The upper half of a purge valve clamps its diaphragm and guides its stem. Zero is the top of the diaphragm's rim.

The diaphragm is 21 mm across, free over 19.6 mm, and domed 0.6 mm. Gas at 20.7 bar can push it up with 625 N, and it needs backing. The body's collar, 21.1 mm in bore, reaches up to 1.36 mm. A nut with a 22.9 mm core and a 19.4 mm hole clamps your piece at 4.36 mm and ends at 11.86 mm. It has a 1.5 mm leak hole through its side at 5.86 mm.

The stem is M10×1 with a 12.9 mm head, whose shoulder must be stopped at 6.6 mm. A 9.9 mm plastic button in the head bears on the diaphragm's middle. The knob's insert stands at 27.86 mm and must be stopped after 0.63 mm of travel. Some customers fix the valve to a panel with an M16×1 nut. A leak past the diaphragm must show. 1,200 a year.

Everything hangs on the rim's seal, so the lower face is cut back to a lip 0.5 mm wide that presses metal to metal. A 21 mm spigot centres it in the collar, and a 22.4 mm flange takes the nut. Inside the lip a 7° cone rises just above the dome, so that gas pressure lays the foil on steel outside the stem's pocket. Its middle rests on the stem's button.

The stem's head runs in a 13 mm pocket whose roof, at 6.6 mm, stops the opening. Above it are 20.6 mm of M10×1 thread. The top is at 27.23 mm, where the knob's insert lands and takes a hard hand's force off the seat.

Outside, a 19 mm barrel runs up inside the nut and ends in a 2 mm thread relief. From the nut's top, M16×1 runs to the end for the panel nut. A 1.5 mm side hole shows a leak. It is dry, so 303, turned from both ends and passivated.

The model, in CadQuery:

```python
"""Valve bonnet."""

from math import radians, tan
import cadquery as cq

EDGE = 0.3  # broken edges
LEAK_HOLE = 1.5
TOWER_TOP = 91
SCREW = 10
FINE = 1
SCREW_RELIEF = 2
TRAVEL = 8
INSERT_Z = TOWER_TOP + TRAVEL
KNOB_Z = 68.5
KNOB_LONG = 50.5
INSERT_FLANGE_THICK = 1.5
KNOB_WEB_Z = INSERT_Z + INSERT_FLANGE_THICK - KNOB_Z
WEB_DEEP = KNOB_LONG - KNOB_WEB_Z
VALVE_NECK = 22.4
LIP_Z = 21
LIP_WIDE = 0.5
PILOT_TOP = 22.5
VALVE_CHAMBER = 19.6
STROKE = 0.55
FOLLOW_UP = 0.08  # the stem can go so much further, to shut a seat that has settled
DOME_DISC = 21
DOME = 0.6
DOME_THICK = 0.14
BACKING = 7  # degrees; the bonnet's cone backs the foil, which has 880 MPa at the inlet's pressure
VALVE_BUTTON_THICK = 4
STEM_HEAD = 13
STEM_HEAD_LONG = 5
STEM_RECESS = 3
VALVE_NUT_TOP = 33
VALVE_FLANGE_TOP, VALVE_BARREL, VALVE_VENT_Z = 25.5, 19, 27
PANEL_THREAD = 16  # M16 x 1 for a panel nut
VALVE_KNOB_Z = 43
VALVE_KNOB_LONG = 26
VALVE_INSERT_Z = VALVE_KNOB_Z + VALVE_KNOB_LONG - WEB_DEEP - INSERT_FLANGE_THICK
PANEL_END = VALVE_INSERT_Z - STROKE - FOLLOW_UP  # the insert stops on it, and takes a hard hand's force off seat and diaphragm
VALVE_BONNET_Z = LIP_Z + DOME_THICK
VALVE_BUTTON_Z = VALVE_BONNET_Z + DOME
STEM_Z = VALVE_BUTTON_Z + VALVE_BUTTON_THICK - STEM_RECESS

spigot, flange, barrel, top = (z - VALVE_BONNET_Z for z in (PILOT_TOP + 0.5, VALVE_FLANGE_TOP, VALVE_NUT_TOP, PANEL_END))
relief = PANEL_THREAD - 1.5 * FINE
roof = STEM_Z + STEM_HEAD_LONG - VALVE_BONNET_Z  # its roof stops the stem
lip_bevel = (DOME_DISC - VALVE_CHAMBER) / 2 - LIP_WIDE  # a narrow lip seals the rim
thread_bevel = 0.6

# half section, as (radius, height)
profile = [
    (VALVE_CHAMBER / 2, 0),
    (DOME_DISC / 2 - lip_bevel, 0),
    (DOME_DISC / 2, lip_bevel),
    (DOME_DISC / 2, spigot),
    (VALVE_NECK / 2, spigot),
    (VALVE_NECK / 2, flange - EDGE),
    (VALVE_NECK / 2 - EDGE, flange),
    (VALVE_BARREL / 2, flange),
    (VALVE_BARREL / 2, barrel - SCREW_RELIEF),
    (relief / 2, barrel - SCREW_RELIEF),
    (relief / 2, barrel),
    (PANEL_THREAD / 2, barrel),
    (PANEL_THREAD / 2, top - thread_bevel),
    (PANEL_THREAD / 2 - thread_bevel, top),
    (SCREW / 2, top),
    (SCREW / 2, roof),
    (STEM_HEAD / 2, roof),
    (STEM_HEAD / 2, (VALVE_CHAMBER - STEM_HEAD) / 2 * tan(radians(BACKING))),
]
bonnet = cq.Workplane("XZ").polyline(profile).close().revolve(360, (0, 0, 0), (0, 1, 0))

leak_hole = (
    cq.Workplane("XZ", origin=(0, 0, VALVE_VENT_Z - VALVE_BONNET_Z))
    .circle(LEAK_HOLE / 2)
    .extrude(VALVE_BARREL)
)

result = bonnet.cut(leak_hole)
```
